Design the plate that a drone's camera hangs from, 3,000 a year. Zero is the underside of a fixed rail; y runs aft from the pan axis.

The rail's flange is 22 wide, 2 thick, y -30 to 29, under a 17 wide neck; the hull is at z 5. The plate slides on from the front until a cross stop at y 26.05. The flange has a 10 wide hole from y -26.3 to -21.5 to lock into. One thumb must free it.

Six rubber dampers with 6 mm necks, made for a 2 mm plate, sit at (±40, ±29) and (±53, 0), shoulders at z -2.3. A 12 x 16 contact pad block faces up at y 8.

Below, a cover 52.6 x 47.6 reaches up to z -8. Leg drives begin at y 37.7, from 25.7 out. The unit weighs 0.35 kg; landings reach 3 g.

The plate needs stiff hooks and a springy catch in one piece, and glass-filled nylon does both. It is 2 mm thick, as the dampers require. A rim 5 mm deep round the edge and round two large windows stiffens it without much weight. In front, the catch's slot breaks the rim over 17.6 mm.

Four hooks, 12 mm long at y ±20, reach over the flange with 0.4 mm of play in height. Their undersides would trap the mould, so windows through the plate below them let the core reach up, and no slide is needed.

The catch is a tongue 14.4 mm wide, rooted at y -6. Its barb, 20 mm along, rises 1.3 mm and must dip 1.0 mm to pass the flange. That strains the root 1.5 × 2 × 1.0 / 20² = 0.75%, acceptable for occasional use. The tongue runs on past the plate's front edge to a thumb tab, which hangs in front of the cover.

The outline follows the dampers and draws in at front and back.

CAD program (CadQuery, mm):

```python
"""Upper damper plate. The rail's underside, the brief's zero, is at z 171 here."""

import math
import cadquery as cq

DRAFT = 1
RAIL_FLANGE = 173
RAIL_HALF = 11
RAIL_NECK = 8.5
CONTACT_Y, CONTACT_SIZE = 8, (12, 16)
UPPER_PLATE, LOWER_PLATE, PLATE_T = 170.7, 150, 2  # their top faces
DAMPERS = [(s * x, y) for x, y in ((40, -29), (53, 0), (40, 29)) for s in (1, -1)]
DAMPER_NECK = 6
HOOKS_Y, HOOK_LENGTH = (-20, 20), 12
TAB_ROOT = -6
TAB_BARB = -26
TAB_TIP = -34
TAB_HALF = 7.5


def tan(degrees):
    return math.tan(math.radians(degrees))


def sketch(points, z=0):
    """A polygon at height z. A third number rounds that corner."""
    ends = []
    for before, here, after in zip([points[-1], *points], points, [*points[1:], points[0]]):
        corner = cq.Vector(*here[:2])
        if len(here) < 3:
            ends.append((corner, None, corner))
            continue
        a, b = ((cq.Vector(*p[:2]) - corner).normalized() for p in (before, after))
        half = math.acos(a.dot(b)) / 2
        run = here[2] / math.tan(half)
        middle = corner + (a + b).normalized() * (here[2] / math.sin(half) - here[2])
        ends.append((corner + a * run, middle, corner + b * run))
    first = ends[0][2]
    profile = cq.Workplane("XY", origin=(0, 0, z)).moveTo(first.x, first.y)
    for start, middle, end in [*ends[1:], ends[0]]:
        profile = profile.lineTo(start.x, start.y)
        if middle is not None:
            profile = profile.threePointArc((middle.x, middle.y), (end.x, end.y))
    return profile.wire()


def inset(points, distance):
    """The same polygon, drawn in all round."""
    turn = math.copysign(1, sum(a[0] * b[1] - a[1] * b[0] for a, b in zip(points, [*points[1:], points[0]])))
    result = []
    for before, here, after in zip([points[-1], *points], points, [*points[1:], points[0]]):
        a = (cq.Vector(*here[:2]) - cq.Vector(*before[:2])).normalized()
        b = (cq.Vector(*after[:2]) - cq.Vector(*here[:2])).normalized()
        shift = cq.Vector(-a.y - b.y, a.x + b.x) * (turn * distance / (1 + a.dot(b)))
        convex = math.copysign(1, a.cross(b).z * turn)
        result.append((here[0] + shift.x, here[1] + shift.y, *(max(r - convex * distance, 0.2) for r in here[2:])))
    return result


def rect(x0, x1, y0, y1, *radius):
    return [(x0, y0, *radius), (x1, y0, *radius), (x1, y1, *radius), (x0, y1, *radius)]


def both(half):
    """A polygon that is symmetric in x, from its right half."""
    return [*half, *((-p[0], *p[1:]) for p in half[::-1] if p[0])]


def drafted(points, z0, z1, draft=DRAFT):
    """A solid that narrows from z0 to z1."""
    sections = [sketch(points, z0), sketch(inset(points, abs(z1 - z0) * tan(draft)), z1)]
    return cq.Workplane(obj=cq.Solid.makeLoft([s.val() for s in sections], True))


def plate_outline(waist):
    """Round the six dampers, and drawn in at the front and back."""
    (x, y), side = DAMPERS[4], DAMPERS[2][0]
    quarter = [(0, waist, 60), (x + 5, y + 8.5, 7)]
    return both([*((p[0], -p[1], p[2]) for p in quarter), (side + 8.2, 0, 7), *quarter[::-1]])


def plate_window(side):
    return [(side * x, y, 3) for x, y in ((19, -19), (36, -19), (45, 0), (36, 19), (19, 19))]


def hook_windows():
    return [drafted(rect(*sorted((s * (RAIL_NECK + 0.1), s * (RAIL_HALF + 0.2))), y - HOOK_LENGTH / 2 - 0.05,
                         y + HOOK_LENGTH / 2 + 0.05), RAIL_FLANGE + 0.1, 164, -0.6)
            for s in (1, -1) for y in HOOKS_Y]


outline, under = plate_outline(29), UPPER_PLATE - PLATE_T
part = drafted(outline, UPPER_PLATE - 5, UPPER_PLATE).cut(drafted(inset(outline, 1.4), UPPER_PLATE - 5, under))
for side in (1, -1):
    window = plate_window(side)
    part = part.union(sketch(inset(window, -1.4), under).extrude(-3))
    part = part.cut(drafted(window, UPPER_PLATE - 5, UPPER_PLATE, -DRAFT))
    for y in HOOKS_Y:
        part = part.union(drafted(rect(*sorted((side * (RAIL_NECK + 0.2), side * (RAIL_HALF + 2.4))),
                                       y - HOOK_LENGTH / 2, y + HOOK_LENGTH / 2),
                                  UPPER_PLATE, RAIL_FLANGE + 2.2, 0.6))
for window in hook_windows():
    part = part.cut(window)
part = part.cut(drafted(rect(-TAB_HALF - 1.3, TAB_HALF + 1.3, TAB_TIP - 4, TAB_ROOT), UPPER_PLATE, 160, -0.6))

# the catch, with its barb and thumb tab
catch = sketch(rect(-TAB_HALF + 0.3, TAB_HALF - 0.3, TAB_TIP, TAB_ROOT + 1), under).extrude(PLATE_T)
barb = (
    cq.Workplane("YZ")
    .polyline([(TAB_BARB, UPPER_PLATE), (TAB_BARB + 3.8, UPPER_PLATE),
               (TAB_BARB + 0.8, UPPER_PLATE + 1.3), (TAB_BARB, UPPER_PLATE + 1.3)])
    .close()
    .extrude(4.5, both=True)
)
thumb_tab = drafted(rect(-TAB_HALF + 0.3, TAB_HALF - 0.3, TAB_TIP, TAB_TIP + 2.2, 0.5), under, LOWER_PLATE + 4, 0.6)
part = part.union(catch).union(barb).union(thumb_tab)

contact_window = (
    cq.Workplane("XY", origin=(0, CONTACT_Y, under))
    .rect(CONTACT_SIZE[0] + 0.1, CONTACT_SIZE[1] + 0.1)
    .extrude(PLATE_T)
)
damper_holes = (
    cq.Workplane("XY", origin=(0, 0, under))
    .pushPoints(DAMPERS)
    .circle(DAMPER_NECK / 2)
    .extrude(PLATE_T)
)
result = part.cut(contact_window).cut(damper_holes)
```
